In a robot's elbow, the lines to the forearm part at one place so that a torn cable can be changed on site. This part holds the fixed halves of the connectors. Datum: elbow axis, x toward the elbow motor.

- Two M4 standoffs at (27, ±31) carry it.
- Snap-in sockets for a 2 mm panel, x × y:
  - power 10 × 10 at (63, ±38)
  - encoder 12 × 7 at (63, ±20)
  - brake 13 × 5 at (63, 0)
  - user 11 × 8.5 at (45, −38)
- Bulkhead air fittings M10 at (45, −20), (45, 20) and (45, 38).
- Each plug is pushed on from above by hand, up to 50 N.
- Room: x from 15 (cable bundle) to 85 (motor), y within ±47 (hood).
- Dry, indoors, some grease. 150 a year.

The sockets' barbs fix the thickness at 2 mm, so the question is whether a flat sheet on two posts is stiff enough. The farthest plugs stand 36 mm beyond the posts. A push of 50 N gives 1.8 N m there. If one post takes it all, over a 30 mm width of sheet, that is about 90 MPa. Galvanised DX51D bears this without a fold. It also needs no paint, which would thicken the edges that the barbs grip.

The panel is laser cut, 51 × 91 mm with R4 corners, so it clears the hood by about 1.5 mm on each side. The windows have 0.2 mm of play over the sockets. At least 2.4 mm of metal remains outside the outermost windows, and 9 mm between neighbours in the far row.

The air fittings get 10.2 mm holes and are clamped by their own nuts. The posts' holes are 4.5 mm, which lets the panel settle on both standoffs.

The power and encoder sockets at +y serve the forearm's lift motor, those at −y its roll motor. Their plugs are alike, so they can be crossed when a cable is changed. A drive would then power the wrong motor, and the lift could drop with its brake released. So the panel's top is laser-marked LIFT at (63, 28) and ROLL at (63, −28), each between its power and encoder sockets. The letters are 3 mm high and run along x: ROLL is about 11 mm long, and the sockets' flanges leave only 7.5 mm across. The cutting laser marks them too. The harness's designer is asked to label the four plugs LIFT and ROLL to match.

The model, in CadQuery:

```python
"""Plug panel."""

import cadquery as cq

CLEAR = {3: 3.4, 4: 4.5, 5: 5.5, 6: 6.6, 12: 13.5}


def pair(x, y):
    return [(x, y), (x, -y)]


LEADS = {"Power": dict(wide=10, high=10), "Encoder": dict(wide=7, high=12),
         "Brake": dict(wide=5, high=13), "User": dict(wide=8.5, high=11)}
AIR_HOLE = 10.2
SHEET = 2
PARTITION_POSTS = pair(27, 31)
PLUG_PANEL_X = 46.5
PLUG_PANEL_SIZE = (51, 91, 4)
PLUG_ROWS = (45, 63)
PLUG_COLUMNS = (20, 38)
LINE_PLUGS = {"Power": pair(PLUG_ROWS[1], PLUG_COLUMNS[1]), "Encoder": pair(PLUG_ROWS[1], PLUG_COLUMNS[0]), "User": [(PLUG_ROWS[0], -PLUG_COLUMNS[1])], "Brake": [(PLUG_ROWS[1], 0)]}
LINE_AIR = [(PLUG_ROWS[0], y) for y in (-PLUG_COLUMNS[0], *PLUG_COLUMNS)]
LINE_PLAY = 0.2


def oblong(long, wide, r, x=0, y=0):
    return cq.Workplane("XY").moveTo(x, y).rect(long, wide).extrude(SHEET).edges("|Z").fillet(r)


# Laser-marked on top in 3 mm letters along x: LIFT at (63, 28), ROLL at (63, -28)
panel = oblong(*PLUG_PANEL_SIZE, PLUG_PANEL_X)
for kind, spots in LINE_PLUGS.items():
    for spot in spots:
        panel = panel.cut(oblong(LEADS[kind]["high"] + LINE_PLAY, LEADS[kind]["wide"] + LINE_PLAY, LINE_PLAY, *spot))

air_holes = cq.Workplane("XY").pushPoints(LINE_AIR).circle(AIR_HOLE / 2).extrude(SHEET)
post_holes = cq.Workplane("XY").pushPoints(PARTITION_POSTS).circle(CLEAR[4] / 2).extrude(SHEET)

result = panel.cut(air_holes).cut(post_holes)
```
